When a wheel or castor arm of a mobile robot swings up to its limit, a stop buffer on this bracket must end the travel and pass the blow, up to 600 N upward, into a vertical steel side wall 4 mm thick. Measured from the wall's outer face, the buffer's seat and the buffer's centre line, the buffer stands 34 mm out, hangs downward and has an M6 stud 6 mm long; the wall offers M4 threads 18 mm up and 18 mm to each side, and 5 mm dowels 32 mm up and 7 mm to each side. A tyre runs 70 mm out from the wall, a coil spring's seat begins 43 mm to one side, and 70 mm is free above; each robot has four such places, so 6,000 are needed a year.

An angle does this job: one leg on the wall, one shelf over the buffer. At this number it is laser cut from mild steel and bent once, then zinc plated.

The load acts 31.5 mm from the middle of the upright leg. The weakest section is the one through the two screw holes, 56 − 9 = 47 mm wide. At 5 mm thick it sees 6 × 600 × 31.5 / (47 × 25) = 97 MPa, well under the 235 MPa yield, so no gusset is needed.

The leg rises 42 mm. Its top edge bears on the wall 24 mm above the screws, which then pull with 600 × 34 / 24 = 850 N together. The dowels take the upward push, so the screws need not hold by friction.

The shelf ends 46 mm from the wall, short of the tyre. Its M6 hole is tapped straight into the 5 mm sheet, so the buffer needs no nut. The free corners are rounded at 4 mm.

The part in build123d (millimetres):

```python
"""Bump bracket. z = 0 is its shelf's underside, y = 0 the buffer's centre line; x counts from the robot's middle, so the wall's outer face lies at x = 77."""

import math
from build123d import *

RIGHT = (1, 0, 0)
FORE = (0, 1, 0)
UP = (0, 0, 1)
SIDES = (-1, 1)
CLEAR = {2: 2.4, 3: 3.4, 4: 4.5, 5: 5.5, 6: 6.6}  # ISO 273 clearance holes


def paired(points):
    """The points of the right side, and their mirror images before them."""
    return [(side * p[0], *p[1:]) for side in SIDES for p in points]


SHEET = 4
WALL_X = 73
WALL_OUT = WALL_X + SHEET
DOWEL_CLEAR = 5.1
ROCKER_X = 111
BUMP_T, BUMP_W, BUMP_LEG = 5, 56, 42
BUMP_SCREWS, BUMP_DOWELS = paired([(18, 18)]), paired([(7, 32)])  # y, z from the middle of a shelf's underside


def outline(points):
    """A polygon; a third number rounds that corner."""
    with BuildSketch() as shape:
        Polygon(*[p[:2] for p in points], align=None)
        for x, y, *radius in points:
            if radius:
                fillet(shape.vertices().sort_by_distance((x, y, 0))[0], radius[0])
    return shape.sketch


def beside(path, distance):
    """The line that runs so far to the left of a path, with its corner radii about the same centres."""
    points = [Vector(p[:2]) for p in path]
    ways = [(b - a).normalized() for a, b in zip(points, points[1:])]
    line = []
    for k, point in enumerate(points):
        before, after = ways[max(k - 1, 0)], ways[min(k, len(ways) - 1)]
        corner = point + Vector(UP).cross(before + after) * (distance / (1 + before.dot(after)))
        line.append((corner.X, corner.Y, *[r - distance * math.copysign(1, before.cross(after).Z) for r in path[k][2:]]))
    return line


def strip(path, t):
    """The section of bent sheet about its middle line; a corner without a radius of its own has an inside radius of t."""
    path = [path[0], *[p if len(p) > 2 else (*p, 1.5 * t) for p in path[1:-1]], path[-1]]
    return outline(beside(path, -t / 2) + beside(path, t / 2)[::-1])


def prism(sketch, plane, amount, draft=0):
    with BuildPart() as solid:
        with BuildSketch(plane):
            add(sketch)
        if draft:
            face = solid.pending_faces[0]
            solid.pending_faces, solid.pending_face_planes = [], []
            way = plane.z_dir * math.copysign(1, amount)
            extrude(face if face.normal_at().dot(way) > 0 else -face, amount=abs(amount), dir=way, taper=draft)
        else:
            extrude(amount=amount, dir=plane.z_dir)
    return solid.part


def along_y(sketch, start, end, draft=0):
    """Extrudes a sketch in x and z."""
    return prism(sketch, Plane.XZ.offset(-start), start - end, draft)


def at(point, way=UP):
    """The place of a piece whose z axis points that way."""
    return Location(Plane(origin=point, x_dir=FORE if abs(way[0]) > 0.9 else RIGHT, z_dir=way))


def on_x(points, x):
    return [(x, y, z) for y, z in points]


def turned(profile):
    """A solid of revolution about z from its (radius, z) corners."""
    with BuildPart() as solid:
        with BuildSketch(Plane.XZ):
            add(outline(profile))
        revolve(axis=Axis.Z)
    return solid.part


def drill(points, way, d, depth, sink=0):
    """Holes in the piece that is being built; sink is the mouth of a 90 degree countersink."""
    mouth = [(sink / 2, 0), (d / 2, (sink - d) / 2)] if sink else [(d / 2, 0)]
    tool = turned([(0, 0), *mouth, (d / 2, depth), (0, depth)])
    add([tool.moved(at(p, way)) for p in points], mode=Mode.SUBTRACT)


def wall_angle(shelf_z, reach, top, width, t):
    """A heavy angle on the outside of a wall, with its shelf's underside at that height."""
    with BuildPart() as angle:
        add(along_y(strip([(WALL_OUT + t / 2, top), (WALL_OUT + t / 2, shelf_z + t / 2), (reach, shelf_z + t / 2)], t), -width / 2, width / 2))
        fillet(angle.edges().filter_by(Axis.X).group_by(Axis.Z)[-1] + angle.edges().filter_by(Axis.Z).group_by(Axis.X)[-1], 4)
    return angle.part


with BuildPart() as bracket:
    add(wall_angle(0, ROCKER_X + 12, BUMP_LEG, BUMP_W, BUMP_T))
    drill(on_x(BUMP_SCREWS, WALL_OUT), RIGHT, CLEAR[4], BUMP_T)
    drill(on_x(BUMP_DOWELS, WALL_OUT), RIGHT, DOWEL_CLEAR, BUMP_T)
    drill([(ROCKER_X, 0, 0)], UP, 6, BUMP_T)

result = bracket.part
```
